Inside the end joint of a prosthetic finger, a small lever turns a link's pull into the curl of the fingertip. It works in a 4.3 mm gap between two steel plates, on a pressed-in bush of 4.03 mm outside diameter. From the bush's axis, with x toward the fingertip and z toward the back of the finger, a 3 mm hardened dowel is pressed in at x 4.0, z -3.1. The link pulls on it with up to 450 N, 4.55 mm to the side of the lever's middle plane.

The plastic fingertip has a pocket 4.5 mm wide that reaches to x 16.5, from z -3.0 to 2.5, and an M2 screw enters it from the back at x 11.75. Over the back of the joint, a cover leaves a radius of 5.9 mm; toward the palm it is open. The yearly need is 1,000.

The link pulls beside the lever, so the dowel tries to tilt in its hole. The hole's 0.3 mm lead-in faces the link, so the dowel is held over 3.7 mm, and the middle of that length lies 4.7 mm from the pull. That puts 6 x 450 x 4.7 / (3 x 3.7²) = 309 MPa on the hole's edges, and the direct pull adds 450 / (3 x 3.7) = 41. The sum, 350 MPa, is above the yield of common 6061 but inside that of 7075-T6, about 500 MPa.

All the work lies in one plane, so the piece is laser-cut from 4 mm plate, which fits the 4.3 mm gap with room for the bush's collar. The holes for bush, dowel and screw are then made in a jig.

The head has a radius of 5.5 mm, 0.4 inside the cover. A 3 mm radius round the dowel leaves 1.5 mm of wall there, and 1.6 mm stands between the two holes.

A tang 5 mm deep reaches 16 mm into the fingertip. It is tapped M2 across its depth, with 1 mm of metal on each side of the thread.

The model, in build123d:

```python
"""Tip core, drawn lying flat. The origin is on the bush's axis and x runs toward the fingertip, but y runs toward the back of the finger.
The thickness runs along z, from 0 to 4; the face at z = 4, with the lead-ins, is on the link's side."""

import math
from build123d import *

TIP_REST = 12
TIP_SCREW_X = 11.75
LEAD_IN = 0.3
LINK_PIN = 3
PIN_PRESS = 0.01
BUSH_D = 4
CRANK = 5.1
CRANK_ANGLE = 50
CORE_T, CORE_HEAD, CORE_TANG, CORE_L = 4, 5.5, 5, 16
CUT = Mode.SUBTRACT


def polar(r, degrees):
    return r * math.cos(math.radians(degrees)), r * math.sin(math.radians(degrees))


def rod(d, a, b):
    way = Vector(b) - Vector(a)
    return Solid.make_cylinder(d / 2, way.length, Plane(a, z_dir=way))


def rod_y(d, x, z, y0, y1):
    return rod(d, (x, y0, z), (x, y1, z))


def rod_z(d, x, y, z0, z1):
    return rod(d, (x, y, z0), (x, y, z1))


def sink(d, at, way):
    """A 90 degree countersink, d across at its mouth."""
    return Solid.make_cone(d / 2 + 0.2, 0, d / 2 + 0.2, Plane(Vector(at) - Vector(way) * 0.2, z_dir=way))


def mouth(d, at, way):
    """The lead-in of a bore."""
    return sink(d + 2 * LEAD_IN, at, way)


CRANK_PIN = polar(CRANK, TIP_REST - CRANK_ANGLE)
CORE_HOLES = (((0, 0), BUSH_D), (CRANK_PIN, LINK_PIN - 2 * PIN_PRESS))

with BuildPart() as p:
    with BuildSketch():
        Circle(CORE_HEAD)
        with Locations((CORE_L / 2, 0)):
            RectangleRounded(CORE_L, CORE_TANG, 1.5)
        with Locations(CRANK_PIN):
            Circle(LINK_PIN)
    extrude(amount=CORE_T)
    for at, d in CORE_HOLES:
        add(rod_z(d, *at, 0, CORE_T), mode=CUT)
        add(mouth(d, (*at, CORE_T), (0, 0, -1)), mode=CUT)
    add(rod_y(2, TIP_SCREW_X, CORE_T / 2, -CORE_TANG, CORE_TANG), mode=CUT)

result = p.part
```
